We need the plate that carries the pins of a small folding knife. One lies on each side of the tools, so 40,000 a year.

Datum: middle of the handle, x along it, y across. Pins of 1.96 mm pass at (-23, -4) and (23, 4), and pins of 1.98 mm at (-6.98, 0.69) and (6.32, 0.48). The last two each press on the plate with up to 355 N.

Outside lies a cover of 63 x 14 mm with 2.5 mm corners. Its edge at y = -7 steps in by 0.5 mm from x = -17 to 24. Its walls, 1.7 mm thick, pass through our plane along the outline where x > 24.4 and y < 0.3, and where x < -24.4 and y > -0.3.

The folding scissors bring a rivet head, 3.2 mm across, in from the +y edge to (-2.17, 5.26). It reaches 0.36 mm into our plane and must not touch the cover. Expect sweat and damp.

The pins' load and the rivet head set the thickness. At 0.5 mm, 355 N on a 1.98 mm pin gives 359 MPa of bearing pressure, which hard 301 stainless strip carries without heat treatment. The rivet head also keeps 0.14 mm from the cover; a 0.3 mm plate would let it touch.

The plate is pierced and blanked, which suits 40,000 a year. All four holes are then reamed to 2.0 mm in one jig, so that both plates of a knife line up.

The outline stays 0.25 mm inside the cover, follows its step and clears its walls by the same amount. That hides the blanked edge. Only at the step's rounded end, near x = -17, does the gap narrow to 0.15 mm. A gate 4.2 mm wide runs in from the +y edge to the rivet's resting place. It leaves 0.5 mm round the head, because the rivet arrives on an arc and drifts about 0.35 mm sideways on the way. Sharp corners are rounded to 0.3 mm for the die and the fingers.

The model, in FreeCAD:

```python
"""Liner."""

import math

import FreeCAD as App
import Part
from FreeCAD import Vector

LENGTH, WIDTH, CORNER = 63, 14, 2.5
RELIEF_X, RELIEF_DEPTH, RELIEF_R = -17, 0.5, 1  # nail relief along the blade's side
BAND_X = 26.4
BAND_W = 4
WALL, WALL_X, WALL_Y = 1.7, BAND_X - BAND_W / 2, 0.3  # walls close the two corners where no tool swings
LINER_T = 0.5
LINER_INSET, RIVET_GATE = 0.25, 4.2  # the liners have a gate for the scissor rivet
BREAK_R = 0.3  # corners of blanked outlines
PIVOT_X, PIVOT_Y = 23, 4
HOLE = 2
SLANT = 2
BOSSES = ((-7, 0.45, 3.5), (6.3, 0.7, 3.3))


def turned(x, y, angle):
    a = math.radians(angle)
    return x * math.cos(a) - y * math.sin(a), x * math.sin(a) + y * math.cos(a)


PIVOTS = [(s * PIVOT_X, s * PIVOT_Y) for s in (-1, 1)]
SPRING_PINS = [turned(x, y, -SLANT) for x, y, _ in BOSSES]
PINS = PIVOTS + SPRING_PINS
RIVET_X = 25.2
RIVET_Y = -0.25
SCISSORS_SHUT = 177.7  # the folded scissors' angle about their pivot, in degrees from the x axis


def upright_edges(shape):
    return [e for e in shape.Edges if abs(e.Vertexes[0].Z - e.Vertexes[-1].Z) > 1e-6]


def plate(length, width, x=0, y=0):
    return Part.makeBox(length, width, LINER_T, Vector(x - length / 2, y - width / 2, 0))


def rounded_plate(length, width, radius, x=0, y=0):
    blank = plate(length, width, x, y)
    return blank.makeFillet(radius, upright_edges(blank))


def relief(inset=0):
    length, width = BAND_X - RELIEF_X, 3 * RELIEF_R
    top = RELIEF_DEPTH + inset - WIDTH / 2
    return rounded_plate(length, width, RELIEF_R, RELIEF_X + length / 2, top - width / 2)


def corner_walls(grow=0):
    x, y = WALL_X - grow + WIDTH / 2, WALL_Y + grow - WIDTH / 2
    inside = rounded_plate(LENGTH - 2 * (WALL + grow), WIDTH - 2 * (WALL + grow), CORNER - WALL)
    return [plate(WIDTH, WIDTH, px, py).cut(inside) for px, py in ((x, y), (-x, -y))]


def rivet_gate():
    x, y = turned(RIVET_X, RIVET_Y, SCISSORS_SHUT)
    x, y, r = x + PIVOT_X, y + PIVOT_Y, RIVET_GATE / 2
    left, right = Vector(x - r, y, 0), Vector(x + r, y, 0)
    up = Vector(0, RIVET_GATE, 0)  # runs out past the liner's edge
    outline = Part.Wire([
        Part.Arc(left, Vector(x, y - r, 0), right).toShape(),
        Part.LineSegment(right, right + up).toShape(),
        Part.LineSegment(right + up, left + up).toShape(),
        Part.LineSegment(left + up, left).toShape(),
    ])
    return Part.Face(outline).extrude(Vector(0, 0, LINER_T))


liner = rounded_plate(LENGTH - 2 * LINER_INSET, WIDTH - 2 * LINER_INSET, CORNER - LINER_INSET)
for cutter in corner_walls(LINER_INSET) + [relief(LINER_INSET), rivet_gate()]:
    liner = liner.cut(cutter)
liner = liner.removeSplitter()

# break only the corners between two flat sides
curved = [e for f in liner.Faces if isinstance(f.Surface, Part.Cylinder) for e in upright_edges(f)]
square = [e for e in upright_edges(liner) if not any(e.isSame(c) for c in curved)]
liner = liner.makeFillet(BREAK_R, square)

for x, y in PINS:
    liner = liner.cut(Part.makeCylinder(HOLE / 2, LINER_T, Vector(x, y, 0)))

result = liner
Part.show(result)
```
